Under a floor robot, a rocker that carries a driven wheel and a castor straddles a post of the frame, and this is its inner side, 3,000 a year. In mm back from the wheel's axle and up from the floor, it turns on an 18 mm bush at (65,102) in line with one in the outer side, and is welded to a cross web at 30 to 38 back and to an 8 mm castor plate whose front edge is at 108 back and whose top is at 108 high. The overhung wheel loads this bush vertically with 0.7 kN, and with 3.6 kN when it strikes a sill; a socket of up to 45 mm must reach the axle's nut past it at (0,75), and a frame plate lies 134 mm up, which the rocker may meet only after 5° of tilt.

The socket decides the length. The cheek begins 24 mm behind the axle and 9 mm above it, which leaves 4 mm beside a 45 mm socket, and still reaches 6 mm past the web for a weld.

It is laser cut from 10 mm S235. Between web and castor plate it is a short beam, 40 mm high, with the bush near its middle. The sill blow gives 3,600 N × 31 × 43/74 = 65 N m, or about 30 MPa at the lower edge, which is the nearer one to the hole. The 10 mm thickness also gives the bush its full length.

The tail butts on the castor plate's edge and lies on its top for 66 mm, so the part locates itself for welding. Its top is 124 mm up, 10 mm under the frame plate, and its rear corner is rounded by 5 mm; it touches at 5.6°. The bush's hole is reamed after welding, together with the outer side's, so that one pin passes both. It is drawn at its finished 18 mm; the laser cuts it at 17.5 mm, to leave metal for the reamer.

The part in FreeCAD (millimetres):

```python
"""Rocker cheek. The inner side; it ends behind the axle, and so leaves room for the nut's socket.

x runs back from the axle, y up from the floor."""

import math
import FreeCAD as App
import Part
from FreeCAD import Vector

NECK_HALF = 176
POST = 40
FOOT = (100, 80)
FOOT_T = 8
FOOT_Z = 100
ROCKER_T, ROCKER_GAP, ROCKER_PIN_D, ROCKER_PIVOT = 10, 1.5, 16, (65, 102)  # the gap holds a bush's flange and 0.5 of play; the pivot by x and y
ROCKER_REACH, ROCKER_TOP, ROCKER_CORNER, ROCKER_CHIN, ROCKER_WEB_Y = 109, 124, 5, 84, 30  # the rocker's upper corners are its stops; this side has only the rear one
ROCKER_X = NECK_HALF - ROCKER_T - ROCKER_GAP - POST / 2
CASTORS = [(0, -248), (ROCKER_X, 150), (-ROCKER_X, 150)]


def outline(points):
    """A face in XY through corners (x, y) or (x, y, radius), counter-clockwise."""
    corners = [Vector(p[0], p[1], 0) for p in points]
    edges, starts, ends, arcs = [], [], [], []
    for point, a, b, c in zip(points, corners[-1:] + corners[:-1], corners, corners[1:] + corners[:1]):
        if len(point) > 2:
            radius = point[2]
            u, v = (b - a).normalize(), (c - b).normalize()
            half = u.getAngle(v) / 2
            start = b - u * (radius * math.tan(half))
            end = b + v * (radius * math.tan(half))
            middle = b + (v - u).normalize() * (radius / math.cos(half) - radius)
            arcs.append(Part.Arc(start, middle, end).toShape())
        else:
            start = end = b
            arcs.append(None)
        starts.append(start)
        ends.append(end)
    for previous, start, arc in zip(ends[-1:] + ends[:-1], starts, arcs):
        edges.append(Part.LineSegment(previous, start).toShape())
        if arc:
            edges.append(arc)
    return Part.Face(Part.Wire(edges))


def rocker_tail():
    """What both sides of a rocker share behind the pivot, by x and y: they butt on the castor's foot and lie on top of it."""
    edge, end, seat = CASTORS[1][1] - FOOT[1] / 2 - 2, ROCKER_PIVOT[0] + ROCKER_REACH, FOOT_Z + FOOT_T
    # The foot's long side runs along x here.
    edge = CASTORS[1][1] - FOOT[0] / 2 - 2 if False else edge
    return [(edge, FOOT_Z - 2, 3), (edge, seat), (end, seat), (end, ROCKER_TOP, ROCKER_CORNER)]


nose = ROCKER_WEB_Y - 6
cheek = outline([(nose, ROCKER_TOP, 3), (nose, ROCKER_CHIN, 3), (ROCKER_PIVOT[0] + 30, ROCKER_CHIN, 12), *rocker_tail()]).extrude(Vector(0, 0, ROCKER_T))
cheek = cheek.cut(Part.makeCylinder((ROCKER_PIN_D + 2) / 2, ROCKER_T, Vector(*ROCKER_PIVOT, 0)))

result = cheek
Part.show(result)
```
